Two grooved pieces lie face to face with their grooves opposite each other, and neither has a stud. A loose piece pushed in from the end must lock them together.

- Datum: the plane where the faces touch.
- Each groove: mouth 3.0 mm, channel 4.0 wide, centred 2.1 from the datum. One side is round and 4.1 deep, the other has a flat floor at 2.75. Either may be on either side.
- Groove length: 15 mm or more. Nothing may stand out of the ends.
- Load: if the robot is picked up by its battery box, each key takes 1.5 N pulling the faces apart.
- Fitted and removed by pupils without tools; holds by friction.
- Four per robot, so 60,000 a year.

Since either groove may be the shallow one, both sides of the key are alike, and a pupil can't insert it the wrong way. Each head reaches 2.6 mm from the joint, 0.15 short of the flat floor. It is 4.1 wide in a 4.0 channel, and this 0.1 gives the friction. The neck is 2.9, which leaves ledges 0.6 wide along each side to carry the 1.5 N.

At 12 mm long it stays 1.5 inside each end of the shortest groove. The ends narrow to 3.4, so they find the channel before the grip begins.

Acetal slides under pressure without galling and keeps its spring through many insertions. The key is injection moulded, with the parting plane lengthwise through both heads, so the undercut necks come free without side cores. The gate is on one end, inside the groove.

The part in FreeCAD (millimetres):

```python
"""Link key."""

import math

import FreeCAD as App
import Part
from FreeCAD import Vector

LEAD_IN = 0.3
GROOVE_D, GROOVE_DEPTH = 4, 2.1      # round channel, and its centre under the face
TENON_GRIP = 0.1            # interference in the groove
TENON_NECK, TENON_H = 2.9, 2.6
KEY_L = 12


def outline(*points):
    return Part.Face(Part.makePolygon([*points, points[0]]))


def tenon_profile(z):
    r = (GROOVE_D + TENON_GRIP) / 2
    neck = TENON_NECK / 2
    neck_y = GROOVE_DEPTH - math.sqrt(r**2 - neck**2)
    top = math.sqrt(r**2 - (TENON_H - GROOVE_DEPTH)**2)

    root_l, root_r = Vector(-neck, -0.3, z), Vector(neck, -0.3, z)
    neck_l, neck_r = Vector(-neck, neck_y, z), Vector(neck, neck_y, z)
    top_l, top_r = Vector(-top, TENON_H, z), Vector(top, TENON_H, z)
    curves = [
        Part.LineSegment(root_l, root_r),
        Part.LineSegment(root_r, neck_r),
        Part.Arc(neck_r, Vector(r, GROOVE_DEPTH, z), top_r),
        Part.LineSegment(top_r, top_l),
        Part.Arc(top_l, Vector(-r, GROOVE_DEPTH, z), neck_l),
        Part.LineSegment(neck_l, root_l),
    ]
    return Part.Face(Part.Wire([c.toShape() for c in curves]))


def tongue(start, end):
    """The tenon's section drawn out to a rail, with a lead-in at both ends."""
    wide, narrow = GROOVE_D / 2 + 0.2, GROOVE_D / 2 - LEAD_IN
    edge = [(narrow, start), (wide, start + 1), (wide, end - 1), (narrow, end)]
    points = edge + [(-x, t) for x, t in edge[::-1]]
    rail = tenon_profile(start).extrude(Vector(0, 0, end - start))
    lead_in = outline(*[Vector(x, -1, t) for x, t in points]).extrude(Vector(0, GROOVE_D + 1, 0))
    return rail.common(lead_in)


def make_link_key():
    half = tongue(-KEY_L / 2, KEY_L / 2)
    return half.fuse(half.mirror(Vector(0, 0, 0), Vector(0, 1, 0))).removeSplitter()


result = make_link_key()
Part.show(result)
```
